Two vanes on one shaft swing in separate air chambers, one behind the other. This housing contains both chambers and stops the vanes. Datum: mid-length, Z forward, Y up; mm.

- End housings: joint planes Z ±6.45; recesses 21.2 across, flat floors at Z ±10.05 that close the chambers and must be clamped tight. O-ring 19.5 × 1 at each.
- Vanes: 9 long from each floor inward, tip radius 9, heel radius 5, 7 thick over soft pads. They hang down at mid-swing, turn ±45° and touch their stops 0.5° early. Lips stand 0.2 proud and enter from the ends; over the last 0.55 before the end housing's floor they flare to 0.45 proud at the tip and 0.4 at the heel.
- Hub necks, 6.4 across, meet at Z 0.
- Air: 1.2 holes from the rear at (±8, −3), serving both chambers.
- Four M2 screws, 25 circle, at 0/90/180/270°; dowel 2 m6 × 20, 25.4 circle, 210°, held here.
- 8 bar; stop blow 1.5 N·m over both vanes; within 30 across, the flange's width. Yearly need: 1,500.

The lips need smooth, hard walls, so the part is anodised 6061-T6. It is turned from bar, each spigot in one chucking with its end face, and each chamber is milled from its own end.

The metal left above each chamber is the divider. Its flanks lie parallel to the pads at 44.5°, so they meet flat. Outer corners of 1.6 mm radius admit a 3 mm cutter. Two 9 mm chambers in 20.1 mm leave a 2.1 mm partition, with a 6.8 mm hole for the necks.

A lead-in 0.4 mm wide and 0.7 mm deep opens 0.2 mm wider than the free lips at entry. Their flared ends go in last and fill it. The outer wall is 29.4 mm across and stops 0.5 mm short of the front joint and 0.25 mm short of the rear one. The screws thus always clamp the spigot ends.

The O-ring groove, 19.6 mm across, squeezes the cord by 20%. It leaves 0.66 mm beside the air holes, the thinnest wall here.

CAD program (build123d, mm):

```python
"""Middle housing. Holds both chambers and their dividers. Origin in the middle of the partition."""

import math
from build123d import *

SWING = 90
CUSHION_ANGLE = 0.5
LEAD_IN = 0.3
BODY_D = 29.4
MIDDLE_L = 12.9
FRONT_SEAM_W, REAR_SEAM_W = 0.5, 0.25  # open down to the spigots, so that the screws always clamp their ends on the chamber walls
SCREWS, SCREW_CIRCLE = 4, 25
SCREW_HOLE_D = 2.2
BORE_D, BED_D, CHAMBER_L = 18, 10, 9
FLOOR_R, FLANK_R, BED_R = 0.5, 1.6, 1
MOUTH_W, MOUTH_L = 0.4, 0.7  # the lead-in opens 0.2 wider than the free lips
PARTITION_BORE_D = 6.8
PILOT_D, PILOT_FIT = 21.2, 0.03
PILOT_L = 3.6
GLAND_D, GLAND_L, GLAND_BACK = 19.6, 1.3, 1
PIN_D, PIN_EDGE, PIN_LEAD_ANGLE = 2, 0.2, 60
DOWEL_CIRCLE = 25.4
DOWEL_ANGLE = 210
PORT_PITCH = 16
PORT_DOWN = 3
AIR_D = 1.2
VANE_T = 7
MIDDLE_END = MIDDLE_L / 2 + PILOT_L


def polar(diameter, angle):
    return (diameter / 2 * math.cos(math.radians(angle)), diameter / 2 * math.sin(math.radians(angle)))


SCREW_PLACES = [polar(SCREW_CIRCLE, k * 360 / SCREWS) for k in range(SCREWS)]
DOWEL_PLACE = polar(DOWEL_CIRCLE, DOWEL_ANGLE)
PORT_PLACES = [(way * PORT_PITCH / 2, -PORT_DOWN) for way in (1, -1)]


def rims(part, diameter, z=None):
    """The round edges of that diameter, at height z if it is given."""
    rounds = part.edges().filter_by(GeomType.CIRCLE).filter_by(lambda e: abs(2 * e.radius - diameter) < 1e-4)
    return rounds if z is None else rounds.filter_by(lambda e: abs(e.arc_center.Z - z) < 1e-4)


def chamber_outline():
    """The blade's sector lies below the axis. What stays above it is the divider, whose flanks are the stops"""
    with BuildSketch() as outline:
        Circle(BORE_D / 2)
        for way, side in ((1, Align.MIN), (-1, Align.MAX)):
            with Locations(Rotation(0, 0, way * (SWING / 2 - CUSHION_ANGLE))):
                with Locations((way * VANE_T / 2, 0)):
                    Rectangle(BORE_D, BORE_D, align=(side, Align.CENTER), mode=Mode.SUBTRACT)
        with Locations(Rotation(0, 0, -90)):
            Circle(BED_D / 2)
        fillet(outline.vertices().group_by(Axis.Y)[0], FLANK_R)
        fillet(outline.vertices().group_by(Axis.Y)[-1], BED_R)
    return outline.sketch


pilot, chamber = PILOT_D - PILOT_FIT, chamber_outline()
with BuildPart() as part:
    # One half: the spigot and its O-ring groove
    with BuildSketch():
        Circle(pilot / 2)
    extrude(amount=MIDDLE_END)
    chamfer(rims(part, pilot, MIDDLE_END), LEAD_IN)
    with BuildSketch(Plane.XY.offset(MIDDLE_END - GLAND_BACK)):
        Circle(PILOT_D / 2)
        Circle(GLAND_D / 2, mode=Mode.SUBTRACT)
    extrude(amount=-GLAND_L, mode=Mode.SUBTRACT)

    # The chamber, with a round floor corner and a lead-in that the lips fill
    with BuildSketch(Plane.XY.offset(MIDDLE_END)):
        add(chamber)
    extrude(amount=-CHAMBER_L, mode=Mode.SUBTRACT)
    fillet(part.faces().filter_by(Plane.XY).sort_by(Axis.Z)[1].edges(), FLOOR_R)
    end = part.faces().sort_by(Axis.Z)[-1]
    chamfer(end.inner_wires()[0].edges(), MOUTH_W, MOUTH_L, reference=end)
    mirror(about=Plane.XY)
    Hole(PARTITION_BORE_D / 2)

    # The outer wall stops short of both end housings, and leaves the seams
    with BuildSketch(Plane.XY.offset(REAR_SEAM_W - MIDDLE_L / 2)):
        Circle(BODY_D / 2)
        Circle(pilot / 2, mode=Mode.SUBTRACT)
    extrude(amount=MIDDLE_L - FRONT_SEAM_W - REAR_SEAM_W)

    # Tie screw holes, the reamed dowel hole, and an air hole along each flank's outer corner through both chambers
    with Locations(*SCREW_PLACES):
        Hole(SCREW_HOLE_D / 2)
    with Locations((*DOWEL_PLACE, MIDDLE_L / 2 - FRONT_SEAM_W)):
        CounterSinkHole(PIN_D / 2, PIN_D / 2 + PIN_EDGE, counter_sink_angle=PIN_LEAD_ANGLE)
    with Locations(*PORT_PLACES):
        Hole(AIR_D / 2)

result = part.part
```
